Job: the tread of a warehouse robot's drive wheel, which pulls, brakes and steers on dusty, sealed concrete.

It sits on an aluminium rim, 154 mm in diameter and 55 wide, and must not creep on it. The axle is 100 mm above the floor. The wheel turns at up to 200 rpm and presses down with 690 N, at most 880. It passes up to 530 N to the floor, and the motor's peak torque is 90 N m. A fixed strip runs 4 mm outside the rim's outer face, and the wheel's carrier stands 10 mm inside its inner face, with screw heads that come within 5 mm of the tyre's side. A leg of the carrier also reaches across the tread; the screw heads on it stand 102.5 mm from the axle. The robot also spins on the spot, which scrubs the tread sideways. 400 a year.

Grip on concrete calls for rubber, and creep is avoided by curing it straight onto the rim. At 90 N m the bond carries 90 / 0.077 = 1.17 kN over 26,600 mm², only 0.04 MPa.

The axle height gives an outside diameter of 200, so the rubber is 23 thick, and the tread passes the screw heads on the carrier's leg by 2.5 mm. It is as wide as the rim, which keeps both side gaps. Shoulders of 6 mm ease the scrubbing edge when the robot spins.

36 chevron grooves, 2.2 deep, give dust somewhere to go and leave about four fifths of the tread in contact. Each is swept by 5 mm, more than its own width, so it doesn't meet the floor all at once. The flanks open outward at 32 degrees, so the mould's tread ring can draw off in radial segments. Each sidewall has a shallow ring at radius 86.

The part in build123d (millimetres):

```python
"""Tyre."""

import math
from build123d import *

LOW = (Align.CENTER, Align.CENTER, Align.MIN)
WHEEL_R = 100
WHEEL_W = 55
SHOULDER_R = 6
RIM_R = 77
GROOVES, GROOVE_W, GROOVE_DEPTH, GROOVE_FLANK, GROOVE_SWEEP = 36, 0.8, 2.2, 32, 5  # GROOVE_W: at the root
SIDE_LINE_R, SIDE_LINE_W, SIDE_LINE_DEPTH = 86, 2, 0.6  # the ring on each sidewall


def section(*points):
    """Half of a round piece's section, as radius and height."""
    with BuildSketch(Plane.XZ) as half:
        with BuildLine():
            Polyline(*points, close=True)
        make_face()
    return half.sketch


def tyre_blank():
    with BuildPart() as tyre:
        Cylinder(WHEEL_R, WHEEL_W, align=LOW)
        fillet(tyre.edges().filter_by(GeomType.CIRCLE), SHOULDER_R)
        Hole(RIM_R)
        for face, root in ((0, SIDE_LINE_DEPTH), (WHEEL_W, WHEEL_W - SIDE_LINE_DEPTH)):
            revolve(section(*[(SIDE_LINE_R + s * SIDE_LINE_W, z) for s, z in ((-0.5, face), (-0.25, root), (0.25, root), (0.5, face))]), Axis.Z, mode=Mode.SUBTRACT)
    return tyre.part


with BuildPart() as groove:  # a chevron, with flanks that open outward
    for depth in (GROOVE_DEPTH, -1):
        width = GROOVE_W + 2 * (GROOVE_DEPTH - depth) * math.tan(math.radians(GROOVE_FLANK))
        with BuildSketch(Plane.YZ.offset(WHEEL_R - depth)):
            line = [(-GROOVE_SWEEP / 2, -1), (GROOVE_SWEEP / 2, WHEEL_W / 2), (-GROOVE_SWEEP / 2, WHEEL_W + 1)]
            Polygon(*[(y + width / 2, z) for y, z in line], *[(y - width / 2, z) for y, z in line[::-1]], align=None)
    loft(ruled=True)
with BuildPart() as tyre:
    add(tyre_blank())
    with PolarLocations(0, GROOVES):
        add(groove.part, mode=Mode.SUBTRACT)

result = tyre.part
```
